A fishing line 0.3 mm thick runs over this pin, which a motor crank carries round at up to 35 turns a minute. The pin stands on a flat plastic lever, 5 mm thick and about 16 mm wide there. An M3 countersunk screw comes through the lever from behind and projects 3.2 mm. The line must slide freely without wear, must not touch the lever or slip off the free end, and must lift off by hand. It needs about 20 mm of free run along the pin. The pin must survive a 20 N pull close to its free end. Wet use, down to -20 °C; 150 pins a year.

Sliding line wants a smooth, round, rustproof surface, so the pin is turned from brass bar. It is 33 mm long. A 4 mm shank gives 22 mm of run between a cone at the foot and a head at the end.

The cone is 7 mm across at the lever and narrows to the shank over 8 mm. It leads the line away from the lever and gives the M3 thread enough wall. The thread is 4.5 mm deep, more than the screw's 3.2.

The worst pull is 20 N just under the head, 30 mm above the lever. The most stressed section is where the cone meets the shank: 20 x 22/6.3 mm³ = 70 MPa, which drawn brass bar carries easily. The head is 7 mm across and 3 mm thick, rounded to 2 mm at its outer end, so it holds the line in but lets it be lifted over. The head's lower rim is rounded to 0.5 mm, because a sharp corner there can nick the line as it is lifted off. A flat step of 1 mm is left between shank and rounding, over three times the line's thickness, so the head still holds the line in. The bar is turned in short lengths, so that the thin shank isn't cut again once it stands free.

The model, in build123d:

```python
"""Line pin. Origin: under its foot. The line runs on the smooth shank, between the cone and the head; it is lifted off over the head."""

from build123d import *

TAP_DRILL = {3: 2.5, 4: 3.3, 5: 4.2}
PIN_D = 4
PIN_L = 33
PIN_HEAD_D = 7
PIN_HEAD_L = 3
PIN_ROUND = 2
PIN_RIM = 0.5  # rounds the head's lower rim, so that it doesn't nick the line
PIN_DIMPLE = 2.6
PIN_FOOT_D, PIN_FOOT_L = 7, 8  # the cone holds the screw, and keeps the line off the lever
PIN_THREAD, PIN_TAPPED, PIN_DRILL = 3, 4.5, 6  # M3, and the depths of its thread and drill
LOW, HIGH = (Align.CENTER, Align.CENTER, Align.MIN), (Align.CENTER, Align.CENTER, Align.MAX)

with BuildPart() as pin:
    Cone(PIN_FOOT_D / 2, PIN_D / 2, PIN_FOOT_L, align=LOW)
    Cylinder(PIN_D / 2, PIN_L - PIN_HEAD_L, align=LOW)
    with Locations((0, 0, PIN_L)):
        Cylinder(PIN_HEAD_D / 2, PIN_HEAD_L, align=HIGH)
    fillet(pin.edges().filter_by(GeomType.CIRCLE).group_by(Axis.Z)[-2].sort_by(SortBy.RADIUS)[-1], PIN_RIM)
    fillet(pin.edges().group_by(Axis.Z)[-1], PIN_ROUND)
    with Locations((0, 0, PIN_L)):
        Cone(0, PIN_DIMPLE / 2, PIN_DIMPLE / 2, align=HIGH, mode=Mode.SUBTRACT)
    Hole(PIN_THREAD / 2, PIN_TAPPED)  # M3
    Hole(TAP_DRILL[PIN_THREAD] / 2, PIN_DRILL)

result = pin.part
```
